Design the link that carries a robot's last two drives; 200 a year. The wrist axis is y, through the origin. The tool axis is parallel to z at x = 75.

- Drives: flange backs at y = 24.5 (output +y) and z = 49.5 (output +z). Each has a 59 mm body, a 79 mm flange, eight M3 screws on a 72 mm circle reaching 9 mm past the flange, and a 3 mm pin at 191.25° on it. Bodies run 75 mm back.
- Turning neighbours start at y = 44.5 and z = 69.5, the latter 88 mm across. Each has a zero notch in its rim, 3 mm wide and 1 mm deep; with both axes at zero they face the hand at x = −45 and at y = 44, and the hand needs the same.
- Wrist cap: at y = −44, 90 mm across, four M3 on 74 mm.
- Rear cover: seam level at z = −2 beyond x = 84, falling 39° toward lower x; lip of 40 mm radius up to z = 9, screws at 0° and 60°, z = 3.5; 11 mm boss at x 34.5, y 14, ending at z = −37.5.

Wires pass between drives. Each drive gives 28 N m; people push with 50 N. No tool over €5,000.

Two crossed drums with a hollow bridge between them follow from the two drive axes. The drive bodies pass each other with 75 − 59 = 16 mm between them, which leaves room for the wires. The outside flows from drum to drum, since people hold it.

A die would break the tooling limit, and milling this hollow shape from solid would turn most of a large block into chips. I sand cast it in A356 round a core, with walls of 3.5 mm, and mill only the seats. Each drive sits on a 10 mm ledge, which gives its screws their 9 mm of thread. An 80.5 mm room clears the flange and leaves 3.75 mm of wall in the 88 mm barrel.

The drums stop at y = 44 and z = 69, so both running seams are 0.5 mm. At the back the barrel is open for the drive's tail. A milled land of 40.1 mm radius takes the cover's lip, and a lug with an 11.4 mm hole and an M3 thread takes its boss. The lug is 18 mm across, which leaves 3.3 mm beside the hole. A 13 mm lug would leave only 0.8 mm, and a core that shifts in the mould could open it. At 18 mm the lug still stands over 4 mm clear of both drive bodies.

CAD program (CadQuery, mm):

```python
"""Hand. A1 to A7 are the arm's axes, counted from its base: A6 is the wrist axis and A7 the tool axis."""

import math
import cadquery as cq

WRIST_OFFSET = 75
HAND_SEAM = 69  # roll seam, from the nearest pitch axis
WRIST_SPLIT = 44  # pitch seam, from the arm's middle plane
SEAM = 0.5  # running gap between two links
MARK_WIDTH, MARK_DEPTH, MARK_LENGTH = 3, 1, 4  # zero marks: a key drops into both rims of a seam when the arm stands upright
MARK_ANGLES = {"A7": 90, "pitch": 180}
WALL, LEDGE, LIP, STOCK = 3.5, 10, 8, 2  # casting wall, drive seat, cap seat, machining stock
WRIST_DRUM = [(-56, 44.6), (-44, 45), (0, 46.2), (44, 45), (56, 44.6)]
HAND_BARREL = [(-92, 32), (-70, 37.5), (-45, 41.5), (-20, 43.4), (5, 44), (80, 44)]  # z, radius
HAND_FEET = (-90, 70, -74, 60, 2.3), (98, 72, -47, 47, 2.6)  # of the bridge, on barrel and drum
WRIST_TRIM = 130  # the wrist's end faces are cut this wide
WRIST_CAP = [(45, 0), (44.5, 20, -20), (31, 63, -5), (0, 63)]  # radius, height, and a rounding
WRIST_CAP_PCD = 74
WRIST_CAP_BORE = 65
HAND_COVER_KINK, HAND_COVER_SLOPE = (84, -2), 39  # x and z where the cover's seam turns, and its slope from there
HAND_TOP = -75.5
HAND_LIP, HAND_LIP_R, HAND_LIP_PLAY, HAND_SCREW_ANGLES = 11, (34, 40), 0.1, (0, 60)  # the cover's lip, its play in the hand's milled land, and its screws
HAND_LUG, HAND_LUG_D, HAND_LUG_Z, HAND_LUG_ROOT = (34.5, 14), 18, (-37.5, -27), 22  # takes the screw that draws the cover down on the drum's side; wide enough for a core that shifts
HAND_BOSS_D = 11
HAND_BOSS_PLAY = 0.4
HAND_THREAD = 7
NECK_D = 88
PITCH = {2: 0.4, 2.5: 0.45, 3: 0.5, 4: 0.7, 5: 0.8, 6: 1.0}
LEAD_IN = 0.4
SLIP = 0.02
BEARING_SEAT = 3
HUB_PROUD = 7
DOWEL_D = 3
PIN_HOLE = 4
CAP_THREAD = 6

# The small joint drive. z = 0 is the back of its flange, and the output looks toward +z.
BEARING = (40, 65, 10, 52, 3.8)  # crossed roller bearing: bore, outside, width, rollers' circle, roller
FLANGE = (79, 72, 8)  # outside, bolt circle, screws to the link
SPLINE_D = 50  # circular spline and stator: outside
BODY = SPLINE_D + 9
SEAT = FLANGE[0] + 1.5  # the link's room round the flange
FACE = BEARING_SEAT + BEARING[2] + HUB_PROUD

A6_SEAT = cq.Plane((0, WRIST_SPLIT + SEAM - FACE, 0), (1, 0, 0), (0, 1, 0))
A7_SEAT = cq.Plane((WRIST_OFFSET, 0, HAND_SEAM + SEAM - FACE), (1, 0, 0), (0, 0, 1))


def polar(r, angle):
    return r * math.cos(math.radians(angle)), r * math.sin(math.radians(angle))


def circle(pcd, count, start=0):
    return [polar(pcd / 2, start + 360 * k / count) for k in range(count)]


def tapped(face, d, depth, spots):
    """Blind threads from the face; a negative depth goes down."""
    core = cq.Workplane(face).pushPoints(spots).circle((d - PITCH[d]) / 2).extrude(depth + math.copysign(2 * PITCH[d], depth))
    return cq.Workplane(face).pushPoints(spots).circle(d / 2).extrude(depth).union(core)


def turned(points):
    """A half section of radius and z, revolved."""
    return cq.Workplane("XZ").polyline(points).close().revolve(360, (0, 0, 0), (0, 1, 0))


AROUND, DIP = 36, 0.1  # points round a section; slope at which a blend enters its drum


def through(rows, at):
    """The row at a given first value, on curves that pass through all rows and never overshoot them."""
    k = max(0, min(len(rows) - 2, sum(r[0] <= at for r in rows) - 1))
    rate = lambda i: [(b - a) / (rows[i + 1][0] - rows[i][0]) for a, b in zip(rows[i], rows[i + 1])]
    slope = lambda i: [2 * p * q / (p + q) if p * q > 0 else 0 for p, q in zip(rate(max(i - 1, 0)), rate(min(i, len(rows) - 2)))]
    h = rows[k + 1][0] - rows[k][0]
    t = (at - rows[k][0]) / h
    return [(1 + 2 * t) * (1 - t) ** 2 * a + t * (1 - t) ** 2 * h * p + t * t * (3 - 2 * t) * b + t * t * (t - 1) * h * q
            for a, b, p, q in zip(rows[k], rows[k + 1], slope(k), slope(k + 1))]


def oval(full):
    """Points round a unit outline; full is 2 for a circle and more for a squarer one."""
    ways = circle(2, AROUND, 180 / AROUND)
    return [(u / r, v / r) for u, v in ways for r in [(abs(u) ** full + abs(v) ** full) ** (1 / full)]]


def footprint(rows, place, bearing, spread, y0, y1, full):
    """Where a blend runs out on a drum: points, the ways on from them along the drum, and the ways into it."""
    def spot(u, v):
        y = (y0 + y1) / 2 + v * (y1 - y0) / 2
        z, x = polar(through(rows, y)[1], bearing + u * spread)
        return cq.Vector((place * cq.Location(cq.Vector(x, y, z))).toTuple()[0])
    points = [spot(u, v) for u, v in oval(full)]
    normals = [(spot(u + 0.001, v) - p).cross(spot(u, v + 0.001) - p).normalized() for p, (u, v) in zip(points, oval(full))]
    ways = [(points[(k + 1) % AROUND] - points[k - 1]).cross(n).normalized() for k, n in enumerate(normals)]
    return points, ways, [n * -1 for n in normals]


def heading(before, after):
    return [(b - a).normalized() for a, b in zip(before, after)]


def blend(start, start_ways, end, end_ways, count):
    """Outlines from one outline to another, tangent at both."""
    def point(a, p, b, q, t):
        reach = 0.36 * (b - a).Length
        return a * (1 - t) ** 3 + (a + p * reach) * (3 * t * (1 - t) ** 2) + (b - q * reach) * (3 * t * t * (1 - t)) + b * t ** 3
    return [[point(*line, k / count) for line in zip(start, start_ways, end, end_ways)] for k in range(1, count + 1)]


def sunk(points, ways, centre, normal):
    """Outlines that lead a blend on inside its drum and end flat."""
    flat = [centre + (p - centre - normal * (p - centre).dot(normal)) * 0.6 for p in points]
    return blend(points, ways, flat, heading(points, flat), 7)


def inset(outlines, wall):
    """The same outlines, a wall further in."""
    out = []
    for i, ring in enumerate(outlines):
        along = heading(outlines[max(i - 1, 0)], outlines[min(i + 1, len(outlines) - 1)])
        normals = [(ring[(k + 1) % AROUND] - ring[k - 1]).cross(along[k]).normalized() for k in range(AROUND)]
        out.append([p - n * wall for p, n in zip(ring, normals)])
    return out


def lofted(outlines):
    """A solid through the outlines, each drawn as two tangent halves."""
    def half(ring, first, pace):
        at, steps = lambda k: ring[k % AROUND], range(AROUND // 2 + 1)
        ways = [((at(k + 1) - at(k - 1)) * 8 - at(k + 2) + at(k - 2)) * (1 / (12 * pace)) for k in (first, first + AROUND // 2)]
        return cq.Edge.makeSpline([at(first + k) for k in steps], tangents=ways, parameters=[k * pace for k in steps], scale=False)
    return cq.Solid.makeLoft([cq.Wire.assembleEdges([half(ring, 0, 1), half(ring, AROUND // 2, 2)]) for ring in outlines])


def barrel(rows, wall=0):
    """A drum about y."""
    ys = [rows[0][0] + (rows[-1][0] - rows[0][0]) * (1 - math.cos(math.pi * k / 24)) / 2 for k in range(25)]
    side = [(wall - through(rows, y)[1], y) for y in ys]
    return cq.Workplane("XY").spline(side).lineTo(0, ys[-1]).lineTo(0, ys[0]).close().revolve(360, (0, 0, 0), (0, 1, 0))


def hand_skin(wall=0):
    """The A7 barrel and the A6 drum, with the bridge that flows between them."""
    at, across = cq.Location((WRIST_OFFSET, 0, 0), (1, 0, 0), 90), cq.Vector(1, 0, 0)
    order = [(AROUND * 3 // 4 - 1 - k) % AROUND for k in range(AROUND)]
    p, v, down = ([row[k] for k in order] for row in footprint(HAND_BARREL, at, *HAND_FEET[0]))
    q, w, into = footprint(WRIST_DRUM, cq.Location(), *HAND_FEET[1])
    v, w = [a + b * DIP for a, b in zip(v, down)], [a + b * DIP for a, b in zip(w, into)]
    bridge = [p] + blend(p, [way * -1 for way in v], q, w, 10)
    bridge = inset(bridge, -wall) if wall else bridge
    bridge = sunk(bridge[0], v, cq.Vector(WRIST_OFFSET, 0, 0), across)[::-1] + bridge + sunk(bridge[-1], w, cq.Vector(0, 0, 0), across)
    return cq.Workplane(obj=lofted(bridge)).union(barrel(WRIST_DRUM, wall)).union(barrel(HAND_BARREL, wall).val().moved(at))


FAR = 200  # reach of a trimming cut


def led_in(d, depth):
    """A bore down from its mouth at z = 0, with a lead-in."""
    return turned([(0, 0), (d / 2 + LEAD_IN, 0), (d / 2, -LEAD_IN), (d / 2, -depth), (0, -depth)]).val()


def seam_mark(seam, angle, r):
    """Place of a joint's zero mark below its seam; x looks outward and z out of the link."""
    return seam * cq.Location((0, 0, 0), (0, 0, 1), angle) * cq.Location((r, 0, 0))


MARKS = {"A6": seam_mark(cq.Location((0, WRIST_SPLIT, 0), (1, 0, 0), -90), MARK_ANGLES["pitch"], WRIST_CAP[0][0]),
         "A7": seam_mark(cq.Location((WRIST_OFFSET, 0, HAND_SEAM)), MARK_ANGLES["A7"], NECK_D / 2)}


def zero_mark():
    return (
        cq.Workplane("XY", origin=(-MARK_DEPTH, 0, -MARK_LENGTH))
        .box(MARK_DEPTH + 3, MARK_WIDTH, MARK_LENGTH + SEAM / 2, centered=(False, True, False))
        .edges("|Z and <X")
        .fillet(MARK_DEPTH)
        .val()
    )


def countersunk(depth):
    """The hole for a countersunk M3 screw, from just under the face."""
    return turned([(0, 1), (4.4, 1), (1.7, -1.7), (1.7, -depth), (0, -depth)]).val()


def behind_seam():
    """All that lies on the hand cover's side of its seam."""
    (x, z), run = HAND_COVER_KINK, 80
    points = [(x + run, z), (x, z), (x - run, z - run * math.tan(math.radians(HAND_COVER_SLOPE))), (x - run, -FAR), (x + run, -FAR)]
    return cq.Workplane("XZ").polyline(points).close().extrude(FAR / 2, both=True)


def hand_outside():
    end = cq.Workplane("XZ", origin=(0, -WRIST_SPLIT, 0)).circle(WRIST_TRIM / 2).extrude(FAR - WRIST_SPLIT)
    top = cq.Workplane("XY", origin=(WRIST_OFFSET, 0, HAND_SEAM)).circle(FAR / 2).extrude(FAR - HAND_SEAM)
    return hand_skin().cut(end).cut(end.mirror("XZ")).cut(top).cut(behind_seam())


def hand_lug():
    (x, y), end, r = HAND_LUG, HAND_LUG_Z[1], HAND_LUG_D / 2
    return (
        cq.Workplane("XY", origin=(0, 0, HAND_TOP))
        .moveTo(x, y - r)
        .threePointArc((x + r, y), (x, y + r))
        .lineTo(HAND_LUG_ROOT, y + r)
        .lineTo(HAND_LUG_ROOT, y - r)
        .close()
        .extrude(end - HAND_TOP)
    )


def hand_land():
    """The land in the barrel's mouth that the cover's lip is screwed to."""
    x, z = HAND_COVER_KINK
    side = cq.Workplane("XY", origin=(x, 0, 0)).box(FAR, FAR, FAR, centered=(False, True, True))
    return (
        cq.Workplane("XY", origin=(WRIST_OFFSET, 0, z - 2 * STOCK))
        .circle(NECK_D / 2 - 1)
        .circle(HAND_LIP_R[1] + HAND_LIP_PLAY)
        .extrude(HAND_LIP + 2 * STOCK)
        .intersect(side)
    )


def hand_room():
    room = hand_skin(WALL)
    for seat in (A6_SEAT, A7_SEAT):
        room = room.cut(cq.Workplane(seat).workplane(offset=-LEDGE).circle(89 / 2).extrude(FAR + LEDGE))
    room = room.cut(cq.Workplane("XZ", origin=(0, LIP - WRIST_SPLIT, 0)).circle(89 / 2).extrude(FAR))
    bore = cq.Workplane("XZ", origin=(0, LIP + 1 - WRIST_SPLIT, 0)).circle(WRIST_CAP_BORE / 2).extrude(LIP + 1 + 12)
    return room.cut(hand_lug()).cut(hand_land()).union(bore)


def hand_screw_places():
    """The hand cover's countersunk screws; z looks outward from the barrel's face."""
    spot = (HAND_BARREL[-1][1] - 0.2, 0, HAND_COVER_KINK[1] + HAND_LIP / 2)
    return [cq.Location((WRIST_OFFSET, 0, 0), (0, 0, 1), a) * cq.Location(spot, (0, 1, 0), 90) for a in HAND_SCREW_ANGLES]


hand = hand_outside().cut(hand_room())

# Pilot bore, threads and pin hole of the ledges that carry the drives
pin_x, pin_y = polar(FLANGE[1] / 2, 180 + 90 / FLANGE[2])
for seat in (A6_SEAT, A7_SEAT):
    place = cq.Location(seat)
    hand = (
        hand.cut(cq.Workplane(seat).circle(SEAT / 2).extrude(FACE))
        .cut(led_in(BODY, LEDGE + 1).moved(place))
        .cut(tapped(seat, 3, -LEDGE, circle(FLANGE[1], FLANGE[2])))
        .cut(led_in(DOWEL_D + SLIP, PIN_HOLE).moved(place * cq.Location(cq.Vector(pin_x, pin_y, 0))))
    )

hand = hand.cut(tapped(cq.Plane.named("XZ", origin=(0, -WRIST_SPLIT, 0)), 3, -CAP_THREAD, circle(WRIST_CAP_PCD, 4)))

for place in hand_screw_places():
    hand = hand.cut(countersunk(6).moved(place * cq.Location((0, 0, 0), (0, 0, 1), 45)))

lug_face = cq.Plane((*HAND_LUG, HAND_LUG_Z[0]), (1, 0, 0), (0, 0, 1))
hand = hand.cut(cq.Workplane(lug_face).circle((HAND_BOSS_D + HAND_BOSS_PLAY) / 2).extrude(HAND_TOP - HAND_LUG_Z[0]))
hand = hand.cut(tapped(lug_face, 3, HAND_THREAD, [(0, 0)]))

for place in MARKS.values():
    hand = hand.cut(zero_mark().moved(place))

result = hand
```
